Children will handle this drone battery, so its lid must close the case for good, protect two soft pouch cells that may swell by a tenth, and let gas out if one fails. From the middle of the case's front lower edge, y pointing back, the tray's rim lies at z 12.2, 31 mm wide and 54 long, with 1.05 mm walls and front corners cut by 2 mm; the cells' top is at z 15.05, a connector 11 x 5 mm centred on z 12.2 shows through the front, and pegs inside both long walls rise 1.5 mm above the rim near y 7.5 and 46.5. At y 21.5 a latch groove, 4.2 mm wide and open at the top, takes the rim of the left (+x) wall 1.5 mm inward. A live protection module, 22 mm wide and as high as the cells, stands in front of them at y 7 to 9.5. The pack slides under a deck at z 18.1, and 60,000 lids a year are needed.

The lid must never be opened by a user, so it is ABS, which welds ultrasonically to a tray of the same material. No screws or clips are needed. The weld does need a ridge to melt, as two flat edges would fuse only in patches. So one runs along the middle of the lid's lower edge, 0.3 mm high and 0.6 mm wide at its root, and stops only at the connector. Melted and spread over the 1.05 mm edge, it lifts the lid by less than 0.1 mm.

It continues the tray's outline, latch groove included, up to z 17.8, which leaves 0.3 mm under the deck, or 0.2 mm if all of the melted ridge stays in the joint. With a roof of 1.05 mm, 1.7 mm stays free above the cells. That is 12 % of their 14 mm stack, enough for the swelling, less the tape that holds them.

A straight left wall would not close the case at the latch groove: it would leave a gap of 0.45 x 4.2 mm into the case there, and nothing to weld. So the wall follows the groove, 1.5 mm inward and 4.2 mm wide at the rim, with 1.05 mm of wall behind it, and the groove runs out through the top so that the mould can open. Inside, this wall stays 0.4 mm clear of the cells, which are 25 mm wide.

The upper edges, but for the groove's, are rounded by 1.65 mm outside and 0.6 mm inside, so the wall stays even and the pack slides in without catching. Apart from the groove, the inside walls are plain and drop over the tray's pegs, which locate the lid sideways for welding; lengthwise the welding nest must hold it by both ends.

A notch 11.2 mm wide in the front wall closes over the connector. Two slots of 8 x 1.2 mm behind it vent the case. A paper clip of 1 mm wire passes them, and could short the live protection module 1.7 mm below the roof. So a strip of insulating sheet, 22 x 5 x 0.5 mm, is glued over the module's top before the lid is welded on; 1.2 mm stays free above it for the gas.

The part in CadQuery (millimetres):

```python
"""Battery lid."""

import math
import cadquery as cq

DRAFT = 0.6
INSIDE_R = 0.6                  # along the inner edges, where the case's walls meet
PLAY = 0.1                      # a side, where moulded faces slide or are pushed together
PACK_W, PACK_L, PACK_H, PACK_WALL, PACK_SEAM = 31, 54, 17.8, 1.05, 12.2   # over cells and tape, 1.5 is left for swelling
PACK_NOSE = 2
PACK_VENT = (8, 1.2)
GROOVE_Y, GROOVE_W, GROOVE_DEPTH = 21.5, 4.2, 1.5       # the tray's latch groove, at its rim
RIDGE_W, RIDGE_TIP, RIDGE_H = 0.6, 0.05, 0.3            # along the lower edge; it melts in the weld
PLUG_W = 11
PLUG_H = 5
PLUG_L = 5.5


def mirrored(half):
    """A closed outline from its half at x >= 0."""
    return [*half, *((-x, y) for x, y in reversed(half) if x)]


def outline(points, radius):
    return cq.Sketch().polygon([*points, points[0]]).vertices().fillet(radius)


def rectangle(x0, x1, y0, y1, radius):
    return outline([(x0, y0), (x1, y0), (x1, y1), (x0, y1)], radius)


def tub(sketch, z0, z1, radius):
    """A pad whose far edges are rounded: the skin of a case, or its room."""
    return (
        cq.Workplane("XY", origin=(0, 0, z0))
        .placeSketch(sketch)
        .extrude(z1 - z0, taper=DRAFT)
        .faces(">Z").edges().fillet(radius)
    )


def pack_plan(inset=0):
    """The case's outline, with a lead-in at the front corners."""
    x, front, rear = PACK_W / 2 - inset, inset, PACK_L - inset
    nose = PACK_NOSE - inset * math.tan(math.radians(30))
    return outline(mirrored([(x - nose, front), (x, front + nose), (x, rear)]), PACK_WALL + INSIDE_R + 0.2 - inset)


def groove_plan(inset=0):
    """The latch's groove at the rim; inset, with that much of the wall round it."""
    wide = GROOVE_W / 2 + inset
    return rectangle(PACK_W / 2 - GROOVE_DEPTH - inset, PACK_W, GROOVE_Y - wide, GROOVE_Y + wide, 0.4 + inset)


def sloped(plan, levels):
    """A loft through a plan at two levels, each a height and an inset."""
    sketches = [plan(inset).moved(cq.Location(cq.Vector(0, 0, z))) for z, inset in levels]
    return cq.Workplane("XY").placeSketch(*sketches).loft(ruled=True)


def lid_body(inset=0):
    """The lid's skin; inset, its room. The groove widens upward by the draft, from its size at the rim."""
    body = tub(pack_plan(inset), PACK_SEAM, PACK_H - inset, PACK_WALL + INSIDE_R - inset)
    return body.cut(sloped(groove_plan, [(PACK_SEAM - 0.1, inset), (PACK_H + 0.1, inset + 0.06)]))


def ridge_side(s):
    """All that lies within the outer (-1) or inner (1) slope of the weld's ridge."""
    levels = [(PACK_SEAM - RIDGE_H, (PACK_WALL + s * RIDGE_TIP) / 2), (PACK_SEAM, (PACK_WALL + s * RIDGE_W) / 2)]
    return sloped(pack_plan, levels).cut(sloped(groove_plan, levels))


plug_window = (
    cq.Workplane("XY", origin=(0, -0.3, PACK_SEAM - PLUG_H / 2))
    .box(PLUG_W + 2 * PLAY, PACK_WALL + 0.6, PLUG_H + 2 * PLAY, centered=(True, False, False))
)

# vents, over the protection module, whose top has a glued insulating strip
vents = (
    cq.Workplane("XY", origin=(0, 0, PACK_H))
    .pushPoints([(s * PACK_W / 5, PLUG_L + 2.5) for s in (1, -1)])
    .slot2D(*PACK_VENT)
    .extrude(-PACK_WALL)
)

result = (
    ridge_side(-1)
    .cut(ridge_side(1))
    .union(lid_body())
    .cut(lid_body(PACK_WALL))
    .cut(plug_window)
    .cut(vents)
)
```
